Background: this piston drives the rod of a small double-acting air gripper and tells outside switches where it is. Height zero is its lower stop; sizes in mm.

- Anodised bore 19.975; upper stop wall at 13.0; stroke 4.2.
- Steel rod from above, 5.965 across, its end at 5.3 when down, tapped M3. It is clamped by an M3 x 8 socket head screw from below, and the joint must be airtight with a 6 x 1 O-ring.
- Lower air inlet in the bore's side, at 0.2 to 1.4. The running seal must stay above it.
- Upper inlet: a 3.4 hole in the stop wall at r 8.
- Seal 20 x 14 x 2.24; split magnet ring 19.4 x 15 x 2.
- The piston must find its own centre in the bore before the screw is tightened.
- 0.7 MPa, or 220 N; 120 cycles a minute.

Bore, stops and stroke set the length at 13.0 - 4.2 = 8.8 mm. Everything is round, so it is turned from 6061-T6, with grooves and socket in one chucking, then hard anodised against wear.

A 12 mm nose, 1.2 mm high, stops on the lower face and leaves a ring of room for the side inlet. A boss 0.4 mm high does the same under the upper inlet, which begins at r 6.3. The seal groove starts at 2.1 mm, above the lower inlet, and the magnet sits over it.

The rod's socket is 3.5 mm deep, with 0.035 mm of play after coating, so the piston settles in the bore before it is clamped. An O-ring groove in the socket squeezes the cord by about 20%. The screw head sinks into a 5.8 mm counterbore, too small for the rod: the piston cannot be fitted upside down.

The model, in FreeCAD:

```python
"""Piston."""

import FreeCAD as App
import Part
from FreeCAD import Vector

EDGE = 0.3  # lead-in chamfers and broken edges
ANODISE = 0.025  # what the coat takes from each bore and slot
RING_Z = 1.5
WALL_Z = 18.5
ROD_HOLE_D = 6
THROUGH_D = 3.4
PISTON_STROKE = 4.2
CAP_T = 3
STILL_GROOVE_W = 1.3
RING_T = 1
CAP_Z = RING_Z + RING_T
PISTON_D, BOSS_D, NOSE_H, BOSS_H = 19.9, 12, 1.2, 0.4  # the nose below and the boss on top let the air in behind it
PISTON_Z = CAP_Z + CAP_T
PISTON_H = WALL_Z - PISTON_Z - PISTON_STROKE
SEAL_GROOVE_D, SEAL_GROOVE_W, SEAL_GROOVE_Z = 14, 2.4, 2.1
MAGNET_GROOVE_W, MAGNET_GROOVE_Z = 2.15, 5.4
MAGNET_BORE = 15
SOCKET_D = ROD_HOLE_D + ANODISE  # its play lets the piston find the bore before the bolt is tightened
SOCKET_DEPTH, SOCKET_GROOVE_D, SOCKET_LAND = 3.5, 7.55, 1
BOLT_BORE_D, BOLT_BORE_DEPTH = 5.8, 3.3  # too small for the shaft, so the piston fits one way only
SOCKET_GROOVE_Z = PISTON_H - SOCKET_LAND - STILL_GROOVE_W

r, boss, socket, head, hole = (d / 2 for d in (PISTON_D, BOSS_D, SOCKET_D, BOLT_BORE_D, THROUGH_D))
top, floor = PISTON_H - BOSS_H, PISTON_H - SOCKET_DEPTH
points = [(head + EDGE, 0), (boss - EDGE, 0), (boss, EDGE), (boss, NOSE_H), (r - EDGE, NOSE_H), (r, NOSE_H + EDGE),
          (r, top - EDGE), (r - EDGE, top), (boss, top), (boss - BOSS_H, PISTON_H),
          (socket + EDGE, PISTON_H), (socket, PISTON_H - EDGE), (socket, floor), (hole, floor),
          (hole, BOLT_BORE_DEPTH), (head, BOLT_BORE_DEPTH), (head, EDGE)]
profile = Part.Face(Part.makePolygon([Vector(x, 0, z) for x, z in points + points[:1]]))
piston = profile.revolve(Vector(0, 0, 0), Vector(0, 0, 1), 360)

# Grooves for the seal and the magnet, and for the gasket in the socket
for d, z, width in ((SEAL_GROOVE_D, SEAL_GROOVE_Z, SEAL_GROOVE_W), (MAGNET_BORE, MAGNET_GROOVE_Z, MAGNET_GROOVE_W)):
    base = Vector(0, 0, z)
    piston = piston.cut(Part.makeCylinder(2 * r, width, base).cut(Part.makeCylinder(d / 2, width, base)))
piston = piston.cut(Part.makeCylinder(SOCKET_GROOVE_D / 2, STILL_GROOVE_W, Vector(0, 0, SOCKET_GROOVE_Z)))

result = piston
Part.show(result)
```
